- Connects a throwing wheel to its motor in a table tennis ball launcher with two such wheels; 40,000 a year.
- All distances run from the motor's front face.
- Motor: shaft 2.3 mm, plain, tip at 12 mm. A boss 10 mm across stands out to 2 mm.
- Wheel hub: nylon, bore 5.92 mm, from 4.5 to 12.5 mm. It must stop at 4.5 mm, so that the tyre meets the middle of the ball.
- Speed up to 16,000 rpm, so it must run true.
- Torque 8.5 mN m; each ball presses the wheel sideways with about 12 N.
- Pressed together on a simple bench press, without gauges.

Nylon on a bare 2.3 mm shaft would have little surface to grip, so a metal sleeve widens it to 6 mm. Its shank is 7.5 mm long, knurled, and 0.08 mm larger than the hub's bore.

A collar, 8 mm across and 2 mm thick, stops the hub at 4.5 mm and stays 0.5 mm clear of the motor's boss. The whole bush is 9.5 mm long and sits right when it is flush with the shaft's tip. A flat punch sets that without a gauge.

The bore is 2.28 mm, 0.02 mm under the shaft, but only over the first 5 mm. Beyond that it opens to 2.4 mm, which keeps the pressing force down.

At 16,000 rpm any offset between bore and shank shakes the head. I turn both in one chucking, from free-cutting brass.

The model, in CadQuery:

```python
"""Wheel bush. z = 0 lies 4.5 mm in front of the motor's front face, and z points away from the motor. The collar lies under z = 0; the knurled shank stands on it. It is pressed on the bare motor until it is flush with the shaft's tip."""

import cadquery as cq

BUSH_D, BUSH_L, BUSH_BORE, BUSH_GRIP, BUSH_RELIEF, COLLAR_D, COLLAR_L = 6, 7.5, 2.28, 5, 2.4, 8, 2

bush = (
    cq.Workplane("XY")
    .circle(BUSH_D / 2)
    .extrude(BUSH_L)
    .faces(">Z")
    .edges()
    .chamfer(0.4)
    .faces("<Z")
    .workplane()
    .circle(COLLAR_D / 2)
    .extrude(COLLAR_L)
    .faces("<Z")
    .workplane()
    .hole(BUSH_BORE)
    .faces(">Z")
    .workplane()
    .hole(BUSH_RELIEF, BUSH_L - (BUSH_GRIP - COLLAR_L))
)

result = bush
```
